An instrument's plastic access door is held shut by a magnet, and a safety switch must sense that it is shut. One piece on the door serves both. Distances are from the magnet's axis.
- The magnet, 6 mm across, faces up, 0.5 mm below a flat rest. The rest is 34 mm wide and runs 7 mm forward and 7 mm rearward. The piece lands on it.
- The magnet pulls with about 4 N.
- The switch's plunger, 2 mm across, meets the piece 14.2 mm forward, level with the rest. A shift of 0.3 mm there would lose the signal.
- The door has two posts, 6.2 mm across with 2.4 mm bores for 2.9 mm tapping screws. They end 1.5 mm above the rest, 28 mm forward and 9 mm to each side.
- Wiped with 70% ethanol; no coating that can wear off.
- 800 a year.

A magnet has to hold it and ethanol must not rust it, which points to a ferritic stainless steel. Grade 430 is magnetic, and 304 would hardly be attracted.

One flat plate, 30 × 38 mm, reaches from the door's posts over the plunger to the magnet, and 2.5 mm past the magnet's rim. It is 1.5 mm thick, which fills the space between posts and rest.

When the door is pulled open, the plate is a cantilever: 4 N × 28 mm = 112 N mm. Across the two 3.2 mm screw holes 23.6 mm of width is left, so the stress is 112 / 8.9 = 13 MPa. The plate bends by about 0.02 mm at the magnet, far less than the 0.3 mm that the switch allows.

With no bends or threads, it is simply laser-cut. The corners have a 2 mm radius, as hands wipe it with the door open.

CAD program (CadQuery, mm):

```python
"""Striker. The origin is on its underside, 11 mm forward of the magnet's axis; -Y is forward and +Z up."""

import cadquery as cq

STRIKER_T, STRIKER_HOLES = 1.5, [(-9, -17), (9, -17)]

result = (
    cq.Workplane("XY")
    .center(0, -2.5)
    .rect(30, 38)
    .extrude(STRIKER_T)
    .edges("|Z")
    .fillet(2)
    .cut(cq.Workplane("XY").pushPoints(STRIKER_HOLES).circle(3.2 / 2).extrude(STRIKER_T))
)
```
